Under each footplate of a stepping trainer, a small fork lets the foot roll 15° either way. The fork has a toe end and a heel end, 66 mm apart inside, joined by a web. Design the ends.

- Datum: the roll axis. A 14 mm pin is held tight in each end and projects outward. It is turned to 14.04 mm over the 11 mm next to the end's inner face, and to 13.92 mm beyond.
- The web is 12 mm thick; its faces lie 17 and 29 mm to one side of the axis.
- On the toe end sits a 40 mm toothed locking disc with four 6 mm pegs on a 20 mm square. A 5 mm stop pin stands 28 mm below the axis.
- A fixed 18 mm round bar runs below, parallel to the roll axis, its centre 52 mm under it.
- Worst load: 1,900 N on the toe pin, 17 mm outside the end's face.
- Two feet per machine, 150 machines a year: 600 ends.

The pin is overhung, so it tries to lever itself out of the plate: 1,900 N × 23.5 mm to the middle of its 11 mm seat is 45 N m. A 12 mm plate in S355 gives the press fit enough depth, with a bearing pressure of about 170 MPa at the seat's ends. 

The plate is laser cut, 50 × 57 mm, with its back edge flush with the web's outer face for welding. It ends 36 mm below the axis, which leaves 7 mm to the round bar when level and 5 mm at full roll.

Only the toe end needs the four peg holes and the stop-pin hole. I put them in both, so that 600 identical pieces are cut and none can be welded in at the wrong end. The fitted holes are reamed after welding, because the heat would pull them out of size.

The part in build123d (millimetres):

```python
"""Fork end."""

from build123d import *

PRESS = 0.02  # holes for dowels and pegs are reamed so much under size
STOP_PIN_D = 5
TOOTH_T = 6
PEG_D = 6
PEG_PITCH = 20
ANKLE_PIN_D = 14
FORK_T = 12
FORK_U = (-36, 21)
ANKLE_LUG_T = 10
FORK_X = -ANKLE_LUG_T / 2 - 2 * TOOTH_T  # inner face of the fork's web
ROLL_STOP = 28
Z = Vector(0, 0, 1)


def outline(*corners):
    """A polygon of (x, y) corners; (x, y, r) is a rounded one."""
    with BuildSketch() as shape:
        Polygon(*[c[:2] for c in corners], align=None)
        for x, y, r in (c for c in corners if len(c) == 3):
            fillet(shape.vertices().sort_by_distance((x, y, 0))[0], r)
    return shape.sketch


def plate(shape, thickness):
    with BuildPart() as part:
        extrude(shape, amount=thickness / 2, dir=Z, both=True)
    return part.part


def with_pegs(shape):
    """Reamed for the four pegs of a toothed plate."""
    with BuildPart() as part:
        add(shape)
        with GridLocations(PEG_PITCH, PEG_PITCH, 2, 2):
            Hole((PEG_D - PRESS) / 2)
    return part.part


back, (bottom, top) = FORK_X - FORK_T, FORK_U
with BuildPart() as end:
    add(with_pegs(plate(outline((back, bottom), (top, bottom, 8), (top, top, 18), (back, top)), FORK_T)))
    Hole(ANKLE_PIN_D / 2)
    with Locations((0, -ROLL_STOP)):
        Hole((STOP_PIN_D - PRESS) / 2)

result = end.part
```
